The last reducer in a robot's wrist is driven by a mitre gear, and I need the short shaft between them. The reducer is lowered over the shaft's end during assembly, so that joint has to slide together blind.

From the crossing point of the mitre gears: the gear (25 mm bore, 6 mm keyway) lies at 19 to 46 mm; ball bearings of 25 mm bore at 46 to 61 and 73 to 88 mm; a lip seal for a 30 mm shaft at 65 to 72 mm. The reducer's socket runs from 92 to 110 mm and has an internal involute spline of 29 teeth, module 0.8, 20°. The shaft passes 20 N m at peak, at up to 3,100 rpm. Oil on the gear's side must not reach the reducer. One per robot, 1,500 robots a year.

A spline cut straight into the shaft lets the reducer slide on, with no separate hub. It is hobbed at the free end, from 97 to 109 mm, which leaves 1 mm to the socket's floor. Twelve millimetres is enough: 20 N m at 11.6 mm radius is 1,720 N, and over 29 flanks about 1.6 mm high that presses with 3 MPa.

The hob needs room to run out, so the shaft is relieved to 21 mm between the second bearing and the spline. The spline's tips stay at the 25.01 mm of the bearing seats, so the bearing still passes over them.

A 30 mm collar separates the bearings and is the seal's hardened, ground track. The gear end has one closed keyseat, 22 mm long. The shaft is turned from 42CrMo4, which suits both the hardened track and the fine teeth.

The model, in CadQuery:

```python
"""Splined spindle."""

import math
import cadquery as cq

LEAD_IN = 0.5
SEAT_FIT = 0.012


def spaced(count, first=0):
    return tuple(first + 360 * k / count for k in range(count))


BEARING = {"6205": (25, 52, 15)}
SEAL = {"Spindle seal": (30, 47, 7)}
MITRE_NOSE = 18
MITRE_BACK = 46
SLEEVE_END = 88
SPINDLE_D = 25
SPLINE_MODULE = 0.8
HOB_RELIEF = 9
SPLINE = {"Splined spindle": 29}
PULLEY_WIDE = 17
INNER_BELT = 92
KEY_WIDE, KEY_HIGH, GEAR_KEY_LONG, KEY_SUNK = 6, 4, 22, 2.5  # under shrunk hubs only; one low key to DIN 6885-3 for all shafts


def polar(radius, angle):
    return radius * math.cos(math.radians(angle)), radius * math.sin(math.radians(angle))


def involute_outline(module, teeth, heights):
    """Involute teeth, 20 degrees, with one along +x; heights over the pitch circle, in modules."""
    pitch = module * teeth / 2
    base = pitch * math.cos(math.radians(20))

    def half(r):
        involute = [math.tan(a) - a for a in (math.acos(base / pitch), math.acos(min(base / r, 1)))]
        return math.degrees(math.pi * module / 2 / (2 * pitch) + involute[0] - involute[1])

    radii = [pitch + module * k for k in heights]
    return [polar(r, angle + side * half(r)) for angle in spaced(teeth) for side in (-1, 1) for r in radii[::-side]]


MITRE_KEY = MITRE_BACK - 12

name = "Splined spindle"
teeth = SPLINE[name]
spline_d = SPLINE_MODULE * (teeth + 2)
relief_d = SPLINE_MODULE * (teeth - 2.75)
wide = BEARING["6205"][2]
end = INNER_BELT + PULLEY_WIDE
spline_end = SLEEVE_END + HOB_RELIEF

# Shaft and collar
shaft = (
    cq.Workplane("XY", origin=(0, 0, MITRE_NOSE))
    .circle((SPINDLE_D + SEAT_FIT) / 2)
    .extrude(end - MITRE_NOSE)
    .faces("<Z or >Z")
    .edges()
    .chamfer(LEAD_IN)
)
collar = (
    cq.Workplane("XY", origin=(0, 0, MITRE_BACK + wide))
    .circle(SEAL["Spindle seal"][0] / 2)
    .extrude(SLEEVE_END - MITRE_BACK - 2 * wide)
    .faces(">Z")
    .edges()
    .chamfer(LEAD_IN)
)

# Closed keyseat on the +x side
keyseat = (
    cq.Workplane("YZ", origin=(SPINDLE_D / 2 - KEY_SUNK, 0, MITRE_KEY))
    .slot2D(GEAR_KEY_LONG, KEY_WIDE, 90)
    .extrude(KEY_HIGH)
)

# Gaps of the spline, from the free end to a relief
gaps = (
    cq.Workplane("XY", origin=(0, 0, spline_end))
    .circle(spline_d / 2 + 2)
    .polyline(involute_outline(SPLINE_MODULE, teeth, (-1.25, 0, 1.2)))
    .close()
    .extrude(end - spline_end)
)
relief = (
    cq.Workplane("XY", origin=(0, 0, SLEEVE_END))
    .circle(spline_d / 2 + 2)
    .circle(relief_d / 2)
    .extrude(HOB_RELIEF)
)

result = shaft.union(collar).cut(keyseat).cut(gaps).cut(relief)
```
